A small linear drive in a robot hand pushes a crank through this part, which links the drive's 5 mm rod to a 2 mm cross pin. The rod has an M3 hole 3 mm deep in its face, the pin's centre lies 6 mm from that face, and a separate ring, 4.4 mm outside, 3.1 mm inside and 0.9 mm long, is faced to set the distance. At the pin there is 2 mm of width between the neighbours. The drive pushes with up to 100 N, a blow on the finger can press back with about 200 N, and the pin turns a little at each stroke; 3,000 are needed a year, for dry indoor use.

Thrust should not pass through an M3 thread, so a shoulder 0.8 mm thick and 4.4 mm across seats on the ring: 200 N over 7.7 mm² is 26 MPa. The stud is 2.75 mm long and stops short of the hole's floor. A 2.3 mm neck under the shoulder gives the thread a clean run-out.

Beyond the shoulder, two milled flats leave an eye 1.8 mm thick, which has 0.1 mm on each side in the 2 mm space. Its cross hole is reamed to 2.03 mm for a running fit, and 200 N on 2 × 1.8 mm is 56 MPa. The nose ends 2.3 mm past the pin and is rounded.

All but flats and eye is round, so the part is turned from free-cutting 303 stainless, which needs no plating that would change the fits. The pin keeps the eye from turning, but not the rod, so the stud goes in with medium threadlocker.

CAD program (CadQuery, mm):

```python
"""Rod end."""

import cadquery as cq

PIN_D = 2
RUN = 0.03
ROD_END_T = 1.8
ROD_D = 5
ROD_END_D, ROD_END_EYE, ROD_END_NOSE, ROD_END_ROUND = 4.4, 6, 2.3, 1.8
ROD_END_STUD, ROD_END_NECK, ROD_END_NECK_D, ROD_END_SHOULDER = 2.75, 0.9, 2.3, 0.8


def make_rod_end():
    """Origin in the rod's face, the eye toward +z. Its shoulder is drawn tight on its collar, and its pin keeps it from turning."""
    end = (
        cq.Workplane("XY", origin=(0, 0, ROD_END_NECK))
        .circle(ROD_END_D / 2)
        .extrude(ROD_END_EYE + ROD_END_NOSE - ROD_END_NECK)
        .faces(">Z")
        .edges()
        .fillet(ROD_END_ROUND)
    )
    flats = (
        cq.Workplane("XY", origin=(0, 0, ROD_END_NECK + ROD_END_SHOULDER))
        .pushPoints([(0, way * (ROD_END_T + ROD_D) / 2) for way in (-1, 1)])
        .rect(2 * ROD_D, ROD_D)
        .extrude(12)
    )
    eye = (
        cq.Workplane("XZ", origin=(0, 0, ROD_END_EYE))
        .circle((PIN_D + RUN) / 2)
        .extrude(ROD_D, both=True)
    )
    neck = cq.Workplane("XY").circle(ROD_END_NECK_D / 2).extrude(ROD_END_NECK)  # thread relief
    stud = cq.Workplane("XY").circle(3 / 2).extrude(-ROD_END_STUD)  # M3
    return (
        end.cut(flats)
        .cut(eye)
        .union(neck)
        .union(stud)
        .faces("<Z")
        .edges()
        .chamfer(0.35)
    )


result = make_rod_end()
```
